This piece joins a hose adapter to the front of a vacuum pump's barrel, airtight and free to turn, and the user unplugs it by hand. Taking the barrel's outer face as zero, the barrel has a 10 mm hole, 1.7 mm long, that opens into a recess about 13 mm across and ends at its inner wall, 3 mm in; the piston comes to 5 mm in and must not touch. The adapter's smooth plug is 7 mm across, tapering to 6.75 mm over 13 mm, with the last 1.5 mm narrowed to 5.55 mm at the tip, and its shoulder rests 10.5 mm outside the barrel. Vacuum reaches 85 kPa, the hose tugs at the plug, and the piece must stay in the barrel when the plug comes out. Yearly need: 30,000.

One soft piece can seal on both neighbours by its own stretch, so it is compression moulded in nitrile rubber between two halves, on a core pin.

**In the barrel:** a 12 mm bead snaps through the 10 mm hole and sits behind the land. Its nose tapers to 8.8 mm, so it starts in the hole by hand, and ends 4.5 mm in, 0.5 mm short of the piston. The 10.4 mm waist is squeezed by the hole, and a 13.5 mm shoulder stops it outside.

**On the plug:** the outer 8 mm of the bore is 6.5 mm across and grips the 7 mm plug. Further in, the bore is 7 mm, so the plug's tip slides free. That tip reaches 0.8 mm into the bead and backs it: with 0.4 to 0.7 mm of play a side, the bead can't fold inward by the 1 mm that it needs to slip out while the adapter is in place. As the plug is pulled, its tip soon leaves the bead while the grip still drags on the nozzle, and the bead must then hold alone. Pull a plug out of the first mouldings, to see that it does.

The model, in FreeCAD:

```python
"""Nozzle, along the pump's axis: Z points out of the barrel, whose outer face is at BARREL_END, not at zero."""

import FreeCAD as App
import Part
from FreeCAD import Vector

BARREL_END = 67.5
INLET_D = 10
INLET_LAND = 1.7
NOZZLE_D, NOZZLE_END = 13.5, 78
BEAD_D, BEAD_T, BEAD_NOSE_D, BEAD_START, WAIST_GRIP = 12, 1, 8.8, 63, 0.4  # the nose starts in the inlet
PLUG_D = 7
PLUG_GRIP = 0.5
PLUG_GRIP_L = 8


def top_edges(shape):
    """Edges of the top face, from the bore outwards."""
    top = max(shape.Faces, key=lambda f: f.CenterOfMass.z)
    return sorted(top.Edges, key=lambda e: e.Length)


land, waist, socket, grip = BARREL_END - INLET_LAND, (INLET_D + WAIST_GRIP) / 2, (PLUG_D - PLUG_GRIP) / 2, NOZZLE_END - PLUG_GRIP_L
profile = [
    (PLUG_D / 2, BEAD_START),
    (BEAD_NOSE_D / 2, BEAD_START),
    (BEAD_D / 2, land - BEAD_T),
    (BEAD_D / 2, land),
    (waist, land),
    (waist, BARREL_END),
    (NOZZLE_D / 2, BARREL_END),
    (NOZZLE_D / 2, NOZZLE_END),
    (socket, NOZZLE_END),
    (socket, grip),
    (PLUG_D / 2, grip - 0.5),
]
points = [Vector(r, 0, z) for r, z in profile]
face = Part.Face(Part.makePolygon(points + points[:1]))
nozzle = face.revolve(Vector(0, 0, 0), Vector(0, 0, 1), 360)
nozzle = nozzle.makeFillet(0.8, [top_edges(nozzle)[-1]])
nozzle = nozzle.makeFillet(0.5, [top_edges(nozzle)[0]])

result = nozzle
Part.show(result)
```
